- Needed: 6,000 a year, for the outrunner motors of a drone.
- The part joins the magnets to the shaft and drives the propeller.
- Datum: the motor's mounting face, z up the axis, in mm.
- Steel flux ring to carry: 52.96 outside, from z = 12 to 27.
- Inside the ring, 14 magnets, each a 20° arc between radii 21.4 and 23.8, evenly spaced, with upper ends at z = 28.
- Shaft: 6.03 across from z = 31.5 to 37.5, on a 9 mm collar whose top is at z = 31.5.
- Propeller hub: 25 across, sits at z = 38 and is clamped by an M6 nut.
- Fixed windings reach z = 29.9; motor leads pass below, up to z = 9.
- 1.2 N m at up to 9,000 rpm. The windings need cooling air. Outdoors, dry.

Magnets, shaft and propeller seat have to run true together, so one piece of 7075-T6 carries them all. Ring seat and shaft bore are turned in one chucking.

The skirt is 55.6 mm across with a 53 mm seat, a 1.3 mm wall round the steel ring. It ends at z = 11, 2 mm above the leads. The ceiling at 31.5 mm clears the windings by 1.6 mm and rests on the shaft's collar, so the nut clamps propeller and bell against steel. The 6 mm bore is a press fit on the shaft.

Fourteen pockets, 1 mm deep, set the magnets' pitch and height. The metal between them stops the flux ring.

Ten windows let air through to the windings. The spokes between them are 2 mm wide; at 1.2 N m each carries about 5 N at its outer end, under 40 MPa.

Thirty grooves, 0.4 mm deep, in the 24 mm seat grip the propeller's hub. The bell is anodised last.

The model, in FreeCAD:

```python
"""Rotor bell. One piece from the skirt to the serrated propeller seat. The teeth between its pockets space the magnets and stop the flux ring."""

import math
import FreeCAD as App
import Part
from FreeCAD import Vector

STATOR_D = 42
STATOR_Z = 13
POLES = 14
AIR_GAP, MAGNET_T, MAGNET_H, MAGNET_ARC = 0.4, 2.4, 15, 20
RING_T = 2.7                                # the flux ring carries the magnets' flux at under 1.7 T
MAGNET_TOP = STATOR_Z + MAGNET_H
MAGNET_R = STATOR_D / 2 + AIR_GAP
RING_ID = 2 * (MAGNET_R + MAGNET_T)
RING_SEAT = RING_ID + 2 * RING_T
BELL_D, BELL_Z, BELL_TOP, BELL_CEILING, BELL_INSIDE = 55.6, 11, 34, 31.5, 45
BELL_RIM, BELL_NECK_D, BELL_NECK_H, BELL_CONE_D, SEAT_Z = (2.9, 1.6), 24, 1, 38, 38
SERRATIONS, SERRATION_R, SERRATION_DEPTH = 30, 5, 0.4       # 90 degree grooves that grip the propeller's hub
RING_Z, RING_H = 12, 15
POCKET_PLAY, POCKET_CORNER = 0.05, 1.55     # a pocket in the bell for each magnet's end: play a side
SPOKES, SPOKE_W, WINDOW_R, WINDOW_Z = 10, 2, (12.5, 24.3), BELL_CEILING - 1
BEARING_ID = 6
LEAD_IN = 0.4

ORIGIN, AXIS_Z = Vector(0, 0, 0), Vector(0, 0, 1)


def on_arm(along, across, angle=45):
    """The point (along, across) in plan, turned about the axis by the angle in degrees."""
    a = math.radians(angle)
    return Vector(along * math.cos(a) - across * math.sin(a), along * math.sin(a) + across * math.cos(a), 0)


def turned(points):
    """A round piece from its half section (radius, height)."""
    corners = [Vector(r, 0, z) for r, z in points]
    return Part.Face(Part.makePolygon(corners + corners[:1])).revolve(ORIGIN, AXIS_Z, 360)


def sector(inner, outer, arc, height, corner, inset=0):
    """A piece of a ring, about +x, with round corners. Its sides lie inset from the arc's end radii."""
    ends = []
    for r in (outer, inner):
        along = math.sqrt(r ** 2 - inset ** 2)
        ends.append([on_arm(along, inset, -arc / 2), Vector(r, 0, 0), on_arm(along, -inset, arc / 2)])
    wire = Part.Wire([Part.Arc(*ends[0]).toShape(), Part.LineSegment(ends[0][2], ends[1][2]).toShape(),
                      Part.Arc(*ends[1][::-1]).toShape(), Part.LineSegment(ends[1][0], ends[0][0]).toShape()])
    solid = Part.Face(wire).extrude(Vector(0, 0, height))
    return solid.makeFillet(corner, [e for e in solid.Edges if e.BoundBox.ZLength > height / 2])


def bell_window():
    """The opening between two spokes, about +x."""
    window = sector(*WINDOW_R, 360 / SPOKES, SEAT_Z - WINDOW_Z, 1.6, SPOKE_W / 2)
    return window.translated(Vector(0, 0, WINDOW_Z))


def magnet_pocket():
    """The room for a magnet's end, about +x. Its round corners lie beyond the magnet, over the flux ring's end."""
    half = MAGNET_ARC / 2 + math.degrees(POCKET_PLAY / MAGNET_R)
    pocket = sector(MAGNET_R - 2 * POCKET_CORNER, RING_SEAT / 2 - 0.1, 2 * half, MAGNET_TOP - shoulder, POCKET_CORNER)
    return pocket.translated(Vector(0, 0, shoulder))


def serration():
    """A groove in the propeller seat, along +x, with a conical inner end."""
    d = SERRATION_DEPTH
    corners = [Vector(SERRATION_R, y, SEAT_Z + z) for y, z in ((0, -d), (2 * d, d), (-2 * d, d), (0, -d))]
    groove = Part.Face(Part.makePolygon(corners)).extrude(Vector(BELL_NECK_D / 2 + 0.3 - SERRATION_R, 0, 0))
    end = Part.makeCone(0, 2 * d, 2 * d, corners[0], AXIS_Z, 180).rotated(corners[0], AXIS_Z, 90)
    return groove.fuse(end)


r, seat, c, shoulder = BELL_D / 2, RING_SEAT / 2, LEAD_IN, RING_Z + RING_H
bell = turned([(seat + c, BELL_Z), (r - c, BELL_Z), (r, BELL_Z + c), (r, BELL_TOP - BELL_RIM[1]), (r - BELL_RIM[0], BELL_TOP), (BELL_CONE_D / 2, BELL_TOP),
               (BELL_NECK_D / 2, SEAT_Z - BELL_NECK_H), (BELL_NECK_D / 2, SEAT_Z), (BEARING_ID / 2, SEAT_Z), (BEARING_ID / 2, BELL_CEILING + c), (BEARING_ID / 2 + c, BELL_CEILING),
               (BELL_INSIDE / 2, BELL_CEILING), (BELL_INSIDE / 2, shoulder), (seat, shoulder), (seat, BELL_Z + c)])
for tool, count in ((bell_window(), SPOKES), (magnet_pocket(), POLES), (serration(), SERRATIONS)):
    for i in range(count):
        bell = bell.cut(tool.rotated(ORIGIN, AXIS_Z, i * 360 / count))

result = bell
Part.show(result)
```
